Beside each of a table's two drawers stands an upright board that carries the drawer's inner runner. Its other face looks into an open bay and is seen. Sizes are from the table's middle and the top's underside.

The board meets the top above. Below, at the middle, a rail 20 mm thick has a notch whose floor is 88 down. The back's housing floor is 160 rearward. The drawer fronts' faces lie 160 forward, and nothing should stand past them. Notch and housing widths will follow this board's thickness.

The runner is 8.5 thick, 294 long and 9.5 high with round ends, centred 28 down. It must stand 7.3 proud, on two 2.5 x 20 wood screws 110 either side, heads sunk 0.3. An open drawer presses its front end down with 23 N. The top swells about 5 mm front to back. 300 a year.

The screws set the thickness. The runner sits 1.2 mm deep in a housing, and below that each pilot hole goes 12.3 deep, half a millimetre past the screw's tip. That makes 13.5 mm. A 16 mm oak board leaves 2.5, so nothing breaks through on the side that is seen.

Length and height fill the room: 320 long, from the drawer fronts' faces to the back's housing, and 88 high, from the top to the rail's notch. Bending is no issue, since 23 N at 147 mm gives under 0.2 MPa.

The housing follows the runner's round-ended outline with 0.2 mm of room, so wood carries the drawer and the screws only hold the runner in. The grain runs front to back, which means the top may be glued to the board only near its middle.

It is sawn from planed stock, then routed and drilled on one face.

The model, in CadQuery:

```python
"""Bearer. Lies on its seen face (z = 0): x runs front to back from the table's middle, y up from the top's underside."""

import cadquery as cq

WIDTH = 770
FIT = 0.2  # room for the runner in its housing
POST = 47
CASE_H = 88
PANEL_T = 24
BEARER_T, BEARER_L, BEARER_X = 16, 320, 54  # one beside each drawer
RUNNER_H, RUNNER_Z = 9.5, -28
RUNNER_SEAT, RUNNER_PLAY, RUNNER_SCREW = 1.2, 0.7, 110
RUNNER_SHORT = 1
FRONT_LIP = 12
BOX_W = 246
SIDE_GROOVE = 5
SMALL_SCREW = (2.5, 20, 2.8, 1.8)
SCREW_SINK = 0.3
SPAN = WIDTH - 2 * POST
INSIDE = SPAN - 2 * PANEL_T
OPENING = (INSIDE - BEARER_T) / 2 - BEARER_X
BOX_FROM = FRONT_LIP - BEARER_L / 2
RUNNER_L = -2 * (BOX_FROM + RUNNER_SHORT)
RUNNER_T = RUNNER_SEAT + (OPENING - BOX_W) / 2 + SIDE_GROOVE - RUNNER_PLAY


def pilot_depth(screw, through):
    """Half a millimetre past the tip of a screw that comes through a piece of that thickness."""
    return screw[1] + SCREW_SINK - through + 0.5


def runner_housing(board, thick):
    """The board with a shallow housing and two pilot holes for a runner in its upper face"""
    return (
        board.copyWorkplane(cq.Workplane("XY", origin=(0, RUNNER_Z, thick)))
        .slot2D(RUNNER_L + FIT, RUNNER_H + FIT)
        .cutBlind(-RUNNER_SEAT)
        .copyWorkplane(cq.Workplane("XY", origin=(0, RUNNER_Z, thick - RUNNER_SEAT)))
        .pushPoints([(x, 0) for x in (-RUNNER_SCREW, RUNNER_SCREW)])
        .hole(SMALL_SCREW[3], pilot_depth(SMALL_SCREW, RUNNER_T))
    )


bearer = cq.Workplane("XY", origin=(0, -CASE_H, 0)).box(
    BEARER_L, CASE_H, BEARER_T, centered=(True, False, False)
)

result = runner_housing(bearer, BEARER_T)
```
